An endless toothed belt, 6 mm wide, pulls a carriage to and fro. Fix the carriage to one run of it.

The belt's smooth back lies against a lug on the carriage, and your part presses from the toothed side. Take the belt's middle as height zero and the carriage's middle as x = 0. The lug spans x = -12 to 0 and has two M3 threads at x = -6, 6.3 mm above and below the belt's middle.

Room is short. At the ends of travel the pulleys' flanges come to x = -13.8 and +1.8. A plate lies 12 mm below the belt's middle and the carriage's underside 11 mm above. Behind, the returning run passes 10 mm away.

The drive's peak pull is 44 N in either direction. The belt is changed in the field with a hex key. 150 a year.

A flat plate across the belt, pulled down by the two screws, is enough. With friction on both faces of the belt at 0.3, holding 44 N takes 44 / (2 x 0.3) = 73 N of clamping, far below what two M3 screws give.

I make it from 4 mm steel, S235, laser cut, tumbled and zinc plated. At 73 N, taken as a point load between the screws, it bends with 73 x 12.6 / 4 = 230 N mm, or 7 MPa.

The screws pull much harder than that, and they set the thickness. Only 0.5 N m on the hex key gives 0.5 / (0.2 x 0.003) = 833 N a screw, so 1667 x 12.6 / 4 = 5250 N mm. In 1.5 mm sheet that would be 1170 MPa, and the plate would bend for good over the belt. In 4 mm it is 164 MPa, against a yield point of 235. The screws are M3 x 10, tightened to no more than 0.5 N m. With heads up to 3 mm high, plate and screws take 7 of the 10 mm before the returning run.

It is 12 mm wide, like the lug, and so clears the pulleys' flanges by 1.8 mm at both ends of travel. It reaches 9.7 mm above and below the belt's middle, inside the space there. The two 3.4 mm holes pass the screws on either side of the belt, so the belt itself is not pierced. Corners are rounded by 1 mm.

The model, in FreeCAD:

```python
"""Belt clamp. x = 0 is the carriage's middle; the belt's middle lies at z = 216, and its teeth meet the plate at y = 491.6."""

import math
import FreeCAD as App
import Part
from FreeCAD import Vector

T = 4  # plate; the screws' pull would bend 1.5 for good
PULLEY_TEETH = 20
X_BELT_Y = 497
BELT_LUG = (12, 485.5, 206.5)
BELT_SCREW_Z = (209.7, 222.3)
BELT_PITCH = 2
BELT_LAND = 0.25
BELT_TOOTH = 0.7
CLEAR = {1.6: 1.8, 2.5: 2.9, 3: 3.4, 4: 4.5, 5: 5.5}
Y = Vector(0, 1, 0)
PULLEY_R = PULLEY_TEETH * BELT_PITCH / (2 * math.pi)
BELT_INSIDE = X_BELT_Y - PULLEY_R + BELT_LAND + BELT_TOOTH

clamp = Part.makeBox(
    BELT_LUG[0], T, BELT_SCREW_Z[1] - BELT_SCREW_Z[0] + 2 * 3.4,
    Vector(-BELT_LUG[0], BELT_INSIDE, BELT_SCREW_Z[0] - 3.4),
)
clamp = clamp.makeFillet(1, [e for e in clamp.Edges if e.BoundBox.YLength > T / 2])

BELT_SCREWS = [Vector(-BELT_LUG[0] / 2, BELT_INSIDE, z) for z in BELT_SCREW_Z]
clamp = clamp.cut([Part.makeCylinder(CLEAR[3] / 2, T, p, Y) for p in BELT_SCREWS])

result = clamp
Part.show(result)
```
